From the slewing axis: x toward the sprocket, y up from the floor, z outward from the chain's middle.

- Closes the left track's outer side, steadies its roller axles and keeps falling grit off spring and motor.
- Frame: face z = 14.5, M2 at (-30, 37), (-30, 28), (-101, 25.2), (4, 32).
- Motor plate, flush with the frame's face: M2 cap screws at (122.5, 35.5), (122.1, 29.5).
- Eight axles of stainless 303, 4 mm at both ends and 5 mm in the roller, from x = -104 every 30.2, y = 14.5, held only at z = -10; one may carry 211 N.
- Drive cover: 16 mm spigot at (158, 34.5), ten M2 on 24 mm.
- Two guide rails behind: M2 at x = -157, -138, -121, y = 26 and 43.
- Steps: M2 at x = -72 ± 11.5 and 77 ± 11.5, y = 28.5 and 37. Guards: x = -43.6 ± 11.5 and 47 ± 11.5, y = 14.
- Shoes pass below y = 3.3 and outside 29.9 mm round both wheels; top rollers reach down to y = 64.5.
- 150 a year.

This is a cover that also catches the outer end of an axle that bends too far; it doesn't bear the axles in normal running. I laser-cut it from 2 mm stainless 304, which stands wet sand even where the paint chips, and bend it once.

The axles decide the holes. Held at one end only, a 4 mm axle with 211 N at 10 mm sees 2,110 / 6.3 = 335 MPa. Soft 303 yields near 240. The hole of 4.1 mm at the outer end can't be counted on to prop it: it leaves 0.05 mm all round, and on a firm root the end moves only 211 × 10² × (3 × 25.5 - 10) / (6 × 193,000 × 30.7) = 0.04 mm. The plate only catches an axle that gives more than that. So I ask the axles' designer for stainless 420 in place of the 303, quenched and tempered to a yield of at least 600 MPa, with every size unchanged. That carries the 335 MPa without the plate, 600 / 335 = 1.8 times over, and the holes here stay at 4.1 mm. It rusts sooner than 303, so the axles want oil after a wet day. The eight holes are reamed in a jig, because they must match the frame.

Two millimetres take M2 countersunk heads for frame and rails, plain 2.3 mm holes for the motor plate's cap screws, and M2 threads for steps, guards and drive cover.

The lower edge at y = 9 stays nearly 6 mm above the shoes, and the rounded ends stay inside the chain's path. Along the middle, from x = -115 to 122, the upper edge is bent 45° inward and ends near y = 60, under the top rollers. Grit from the returning chain slides off outward. Two engraved lines mark panel seams.

The part in FreeCAD (millimetres):

```python
"""Left track plate."""

import math
import FreeCAD as App
import Part
from FreeCAD import Vector


def polar(r, angle, centre=(0, 0)):
    return (centre[0] + r * math.cos(math.radians(angle)), centre[1] + r * math.sin(math.radians(angle)))


def heading(a, b):
    return math.degrees(math.atan2(b[1] - a[1], b[0] - a[0]))


def along(a, b, run, left=0):
    """The point that lies run from a toward b, and left to the left of that line."""
    return polar(left, heading(a, b) + 90, polar(run, heading(a, b), a))


def circle_of(r, count, first=0, centre=(0, 0)):
    return [polar(r, first + 360 * k / count, centre) for k in range(count)]


CLEAR = {1.6: 1.8, 2: 2.3, 2.5: 2.8, 3: 3.4, 4: 4.5, 5: 5.5}
SUNK_HEAD = 2.24  # ISO 10642: head diameter in thread diameters
LEAD_IN = 0.3
SEAM_W, SEAM_DEEP = 0.4, 0.25  # engraved panel seams
SHOE_PITCH = 16.5
SHOE_PLATE = (-4.7, -3.2)  # from the pins' line
GROUSER_H = 1.8
RAIL_R = 3
SPROCKET_TEETH = 21
PITCH_R = SHOE_PITCH / 2 / math.sin(2 * math.pi / SPROCKET_TEETH)
PIN_Y = GROUSER_H - SHOE_PLATE[0]
AXLE_Y = PIN_Y + PITCH_R
SPROCKET = (158, AXLE_Y)
ROLLER_D = 10
ROLLER_AXLE_D = 4
ROLLERS = [(-104 + 30.2 * k, PIN_Y + RAIL_R + ROLLER_D / 2) for k in range(8)]
FRAME_OUT = 14.5
PLATE_T, PLATE_LOW, ROOF_Y, ROOF_L, ROOF_X = 2, 9, 44, 22, (-115, 122)
PLATE_OUT = FRAME_OUT + PLATE_T
PLATE_SCREWS = [(-30, 37), (-30, 28), (-101, 25.2), (4, 32)]
GUIDE_Y = 8.5
GUIDE_SCREWS_X = (-157, -138, -121)
MOTOR_TILT = 4
MOTOR_PLATE = (33, 38)
COVER_SPIGOT = 16
COVER_BOLTS = circle_of(12, 10)
STEPS_X = (-72, 77)
STEP_SCREWS = [(x, y) for x in (-11.5, 11.5) for y in (28.5, 37)]
GUARDS_X = (-43.6, 47)
GUARD_SCREWS = [(-11.5, 14), (11.5, 14)]


def line(a, b):
    return Part.LineSegment(a, b).toShape()


def arc(a, b, c):
    return Part.Arc(a, b, c).toShape()


def slot(a, b, width, z, height):
    """An upright slot from a up to b, with round ends."""
    r = width / 2
    low_left, low_right = Vector(a[0] - r, a[1], z), Vector(a[0] + r, a[1], z)
    top_left, top_right = Vector(b[0] - r, b[1], z), Vector(b[0] + r, b[1], z)
    wire = Part.Wire([
        arc(low_left, Vector(a[0], a[1] - r, z), low_right),
        line(low_right, top_right),
        arc(top_right, Vector(b[0], b[1] + r, z), top_left),
        line(top_left, low_left),
    ])
    return Part.Face(wire).extrude(Vector(0, 0, height))


def drill(points, d):
    return [Part.makeCylinder(d / 2, PLATE_T, Vector(x, y, FRAME_OUT)) for x, y in points]


def ream(points, d):
    """A through hole for a fit, with a lead-in at its mouth."""
    mouth = Part.makeCone(d / 2 + LEAD_IN, d / 2, LEAD_IN)
    hole = Part.makeCylinder(d / 2, PLATE_T - LEAD_IN, Vector(0, 0, LEAD_IN))
    tool = mouth.fuse(hole)
    return [tool.translated(Vector(x, y, FRAME_OUT)) for x, y in points]


def sink(points, m):
    """A clearance hole, countersunk for ISO 10642."""
    head = round(SUNK_HEAD * m + 0.1, 1)
    deep = (head - CLEAR[m]) / 2
    hole = Part.makeCylinder(CLEAR[m] / 2, PLATE_T - deep)
    cone = Part.makeCone(CLEAR[m] / 2, head / 2, deep, Vector(0, 0, PLATE_T - deep))
    tool = hole.fuse(cone)
    return [tool.translated(Vector(x, y, FRAME_OUT)) for x, y in points]


def on_motor_line(run, left=0):
    return along(SPROCKET, polar(1, 180 - MOTOR_TILT, SPROCKET), run, left)


MOTOR_PLATE_OUTER = [1.5, 7.5]


def motor_plate_screws(offsets):
    return [on_motor_line(sum(MOTOR_PLATE) / 2, left) for left in offsets]


def guide_screws():
    return [(x, AXLE_Y + k * GUIDE_Y) for x in GUIDE_SCREWS_X for k in (-1, 1)]


TRACK_SEAMS = [((ROOF_X[0] - 3, PLATE_LOW + 1), (ROOF_X[0] - 3, 55)), ((ROOF_X[1] + 5, PLATE_LOW + 1), (ROOF_X[1] + 5, 39))]

flat_top = ROOF_Y - 4


def at(x, y):
    return Vector(x, y, FRAME_OUT)


# Flat plate, with round ends at the idler and the sprocket
end_r = 43 / 2
end_low = at(150, AXLE_Y - math.sqrt(end_r ** 2 - (SPROCKET[0] - 150) ** 2))
end_top = at(SPROCKET[0] - math.sqrt(end_r ** 2 - (flat_top - AXLE_Y) ** 2), flat_top)
step_x = ROOF_X[0] - 2
flat = Part.Wire([
    line(at(-150, PLATE_LOW + 1), at(-120, PLATE_LOW)),
    line(at(-120, PLATE_LOW), at(150, PLATE_LOW)),
    line(at(150, PLATE_LOW), end_low),
    arc(end_low, at(SPROCKET[0] + end_r, AXLE_Y), end_top),
    line(end_top, at(step_x, flat_top)),
    line(at(step_x, flat_top), at(step_x, 57)),
    arc(at(step_x, 57), at(*polar(1, 45, (step_x - 1, 57))), at(step_x - 1, 58)),
    line(at(step_x - 1, 58), at(-150, 58)),
    arc(at(-150, 58), at(-174, 34), at(-150, PLATE_LOW + 1)),
])
plate = Part.Face(flat).extrude(Vector(0, 0, PLATE_T))


def in_end_view(p):
    """Sketch x outward, sketch y up."""
    return Vector(ROOF_X[0], p[1], p[0])


# Roof, bent inward with inside radius PLATE_T
bend_r = 2 * PLATE_T
bend = (PLATE_OUT - bend_r, ROOF_Y - bend_r * math.tan(math.radians(22.5)))
roof_end = polar(ROOF_L, 135, (PLATE_OUT, ROOF_Y))
outer = [in_end_view(p) for p in [(PLATE_OUT, flat_top), *[polar(bend_r, a, bend) for a in (0, 22.5, 45)], roof_end]]
inner = [in_end_view(p) for p in [(FRAME_OUT, flat_top), *[polar(PLATE_T, a, bend) for a in (0, 22.5, 45)], polar(PLATE_T, 225, roof_end)]]
strip = Part.Wire([
    line(outer[0], outer[1]),
    arc(outer[1], outer[2], outer[3]),
    line(outer[3], outer[4]),
    line(outer[4], inner[4]),
    line(inner[4], inner[3]),
    arc(inner[3], inner[2], inner[1]),
    line(inner[1], inner[0]),
    line(inner[0], outer[0]),
])
roof = Part.Face(strip).extrude(Vector(ROOF_X[1] - ROOF_X[0], 0, 0))
plate = plate.fuse(roof).removeSplitter()

# Seams and holes
tapped = [(x + u, y) for x in STEPS_X for u, y in STEP_SCREWS] + [(x + u, y) for x in GUARDS_X for u, y in GUARD_SCREWS] + [(SPROCKET[0] + x, AXLE_Y + y) for x, y in COVER_BOLTS]
tools = [slot(a, b, SEAM_W, PLATE_OUT - SEAM_DEEP, SEAM_DEEP) for a, b in TRACK_SEAMS]
tools += ream(ROLLERS, ROLLER_AXLE_D + 0.1)
tools += sink([*PLATE_SCREWS, *guide_screws()], 2)
tools += drill(motor_plate_screws(MOTOR_PLATE_OUTER), CLEAR[2])
tools += drill(tapped, 2)
tools += drill([SPROCKET], COVER_SPIGOT)

result = plate.cut(tools)
Part.show(result)
```
